A toothed belt 10 mm wide, with a 1 mm back, lies in a grooved brass holder and pulls with up to 175 N; this piece must press the belt's back by about 0.1 mm over the holder's last 25 mm, so that the teeth can't climb out. Taking the holder's grooved face as datum and the belt's middle as height zero, the holder has below the belt a rebate 1.25 mm deep, from 5.2 to 13.5 mm down, with two 3.4 mm holes 9 mm down and 10 mm apart, centred on those 25 mm, countersunk on the far side where the metal is 4 mm from the datum. The assembly runs into a channel whose wall is 3 mm from the datum on the belt's side and whose roof is 7.5 mm up; 600 a year, indoors in oil mist.

Screws can only sit below the belt, so the clamp is a heel with a lip reaching up over the belt's back. The lip's face stands 0.9 mm from the datum, which squeezes the 1 mm back by 0.1 mm when the heel bottoms in the rebate. Squeeze then depends on this piece's step of 2.15 mm, the rebate's depth and the belt's back, not on how hard the screws are turned. Heel and lip are milled from one zero for that reason.

The wall leaves room for a lip of only 1.6 mm, with 0.5 mm to spare. Held along one edge, it needs steel's stiffness; aluminium would bend three times as far. Free-cutting steel is quick to mill from flat bar, and blackening adds about a micrometre to both faces alike, which leaves the step as it was.

The heel is 3.75 mm thick and tapped M3 right through, so M3 x 6 screws get about 3.3 mm of thread without standing out. The lip's upper corners are cut back by 2 mm.

CAD program (CadQuery, mm):

```python
"""Belt clamp."""

import cadquery as cq

PLATE_T = 15
BELT_PITCH = 5
BELT_W = 10
BELT_BACK = 1
ANCHOR_H, ANCHOR_TEETH = 10.4, 8
ANCHOR_L = ANCHOR_TEETH * BELT_PITCH
ANCHOR_GROOVE = (2.8, 1.9, 1.25)  # wide at the top, wide at the root, deep
TAIL_T = 4
TAIL_NOSE = 2
KEEL_LOW = 13.5
CLAMP_L, CLAMP_LIP, CLAMP_SQUEEZE, CLAMP_PLAY = ANCHOR_L - PLATE_T, 1.6, 0.1, 0.1
CLAMP_FACE = CLAMP_SQUEEZE - BELT_BACK
CLAMP_SCREWS = [(-5, -9), (5, -9)]  # M3

heel = ANCHOR_GROOVE[2]
belt_space = cq.Workplane(origin=(0, -ANCHOR_H / 2 - CLAMP_PLAY, CLAMP_FACE)).box(
    CLAMP_L, KEEL_LOW, TAIL_T, centered=(True, False, False)
)
clamp = (
    cq.Workplane(origin=(0, -KEEL_LOW, CLAMP_FACE - CLAMP_LIP))
    .box(CLAMP_L, KEEL_LOW + BELT_W / 2, CLAMP_LIP - CLAMP_FACE + heel, centered=(True, False, False))
    .edges("|Z and >Y")
    .chamfer(TAIL_NOSE)
    .cut(belt_space)
    .faces(">Z")
    .workplane(origin=(0, 0, heel))
    .pushPoints(CLAMP_SCREWS)
    .hole(3)
)

result = clamp
```
